A glass code disc, 65 mm across and 1 mm thick with a 14 mm bore, has to be carried on the 7.98 mm spindle of a position sensor. Take the rear face of the spindle's last bearing as zero. The hub pushes on that bearing's inner ring, 11.5 mm across, while a fixed rim with a 15 mm bore stands round it up to 1.5 mm. The glass must lie from 3.5 to 4.5 mm, between a lamp and a scanning chip, and a circuit board begins at 6 mm. During assembly the disc is shifted until its tracks run true within 0.005 mm, then fixed for good. It turns at 3000 rpm at up to 110 °C; 20,000 a year.

The disc is centred by its tracks, not by its bore. The hub therefore offers a flat seat and a loose spigot: 13.7 mm in the 14 mm bore, so the glass can move 0.15 mm either way before the glue cures. The same play leaves room for the aluminium to grow more than the glass.

The seat lies at 3.5 mm on a flange of 22 mm, which gives a glue ring about 4 mm wide. A nose of 11 mm, 2 mm long, reaches through the fixed 15 mm rim to the inner ring and lifts the flange 0.5 mm clear of it. The hub ends at 5.2 mm, 0.8 mm short of the board.

A tilted seat would make the disc wobble between lamp and chip. The nose's end, pressed on the inner ring, is what squares the hub: the bore alone, with 0.02 mm of play over 5.2 mm, would allow 0.25 mm of tilt across the glass. Nose end, bore, seat and spigot are therefore turned in one chucking, from 6061-T6 bar, which is light and quick to cut. The nose points away from the chuck, a grooving tool cuts seat and spigot behind the flange, and the hub is parted off at the spigot's end.

The part in build123d (millimetres):

```python
"""Disc hub."""

from build123d import *

SMALL_BEARING = (8, 19, 6, 11.5)  # 698, bonded in
SPINDLE_NECK = 11
DISC_HUB_D, DISC_HUB_L, DISC_HUB_NOSE, DISC_SEAT, DISC_BORE = 22, 5.2, 2, 3.5, 14
CENTRING_PLAY = 0.3  # the disc is nudged until its tracks run true within 0.005 on the bearings, then the glue is cured


def half_section(*points):
    """A half section through (radius, z), to revolve about z."""
    with BuildSketch(Plane.XZ) as half:
        Polygon(*points, align=None)
    return half.sketch


DISC_HUB_BORE = SMALL_BEARING[0]
DISC_HUB_OUTLINE = [(SPINDLE_NECK / 2, 0), (SPINDLE_NECK / 2, DISC_HUB_NOSE), (DISC_HUB_D / 2, DISC_HUB_NOSE), (DISC_HUB_D / 2, DISC_SEAT),
                    ((DISC_BORE - CENTRING_PLAY) / 2, DISC_SEAT), ((DISC_BORE - CENTRING_PLAY) / 2, DISC_HUB_L - 0.3), ((DISC_BORE - CENTRING_PLAY) / 2 - 0.3, DISC_HUB_L)]

with BuildPart() as hub:
    revolve(half_section((DISC_HUB_BORE / 2, 0), *DISC_HUB_OUTLINE, (DISC_HUB_BORE / 2, DISC_HUB_L)), Axis.Z)

result = hub.part
```
